The sheet skirt round our mobile robot's base needs an upright to screw to, two at each end. Take the top of the 6 mm steel floor plate as z = 0 and the skirt's inner face as y = 0, with y running inward.

- The upright stands on the floor plate, whose edge lies at y = 0.5.
- The skirt has a 4.5 mm hole for an M4 screw at z = 43, on the upright's centreline.
- A 6 mm plastic ledge rests on top at z = 135. An M3 countersunk screw holds it at y = 8.
- Some uprights carry a stick-on cable tie base, 19 mm square, on the inner face at z = 71.

Customers' trolleys hit the skirt: allow 300 N inward at the very top, on one upright. Indoor workshop, some coolant. We need 600 a year.

The upright is a cantilever with two threads in it, so a piece of flat bar does the whole job: 30 x 12 mm S235, sawn to 135 mm, tapped in a jig and welded to the steel floor. It is coated after welding.

At 300 N on the top the foot sees 300 × 135 = 40,500 N mm. The section's 30 × 12²/6 = 720 mm³ makes that 56 N/mm², well under the steel's 235. A folded sheet bracket could be as strong, but would need nuts for the threads.

The 12 mm thickness also holds the M3 thread in the top end: at y = 8 it leaves 2.5 mm of steel to the inner face. It is tapped 8 mm deep and ends well above the M4 hole, which goes right through. The 30 mm width leaves 5.5 mm on each side of the tie base.

The part in FreeCAD (millimetres):

```python
"""End post. Here z = 0 is the ground, 39 mm below the top of the floor plate."""

import FreeCAD as App
import Part
from FreeCAD import Vector

PITCH = {2: 0.4, 3: 0.5, 4: 0.7, 5: 0.8, 6: 1, 8: 1.25}
SKIRT_Z = (27, 174)
SKIRT_END_SCREW = (124, 82)
FLOOR_Z = 33
FLOOR_T = 6
FLOOR_TOP = FLOOR_Z + FLOOR_T
POST_T = 12
END_POST = 30
Y = Vector(0, 1, 0)


def tapped_blind(place, d, depth):
    """A blind tapped hole that goes down from the place, with its core drilled deeper than the thread."""
    pitch = PITCH[d]
    core = d - pitch
    drilled = depth + 3 * pitch
    outline = [(0, 0.5), (d / 2, 0.5), (d / 2, -depth), (core / 2, -depth),
               (core / 2, -drilled), (0, -drilled - 0.3 * core)]
    points = [place + Vector(r, 0, z) for r, z in outline]
    profile = Part.Face(Part.makePolygon(points + points[:1]))
    return profile.revolve(place, Vector(0, 0, 1), 360)


width = END_POST
screws = [(0, SKIRT_END_SCREW[1])]

post = Part.makeBox(width, POST_T, SKIRT_Z[1] - FLOOR_TOP, Vector(-width / 2, 0, FLOOR_TOP))
for x, z in screws:
    post = post.cut(Part.makeCylinder(4 / 2, POST_T + 1, Vector(x, -0.5, z), Y))
post = post.cut(tapped_blind(Vector(0, POST_T / 2 + 2, SKIRT_Z[1]), 3, 8))

result = post
Part.show(result)
```
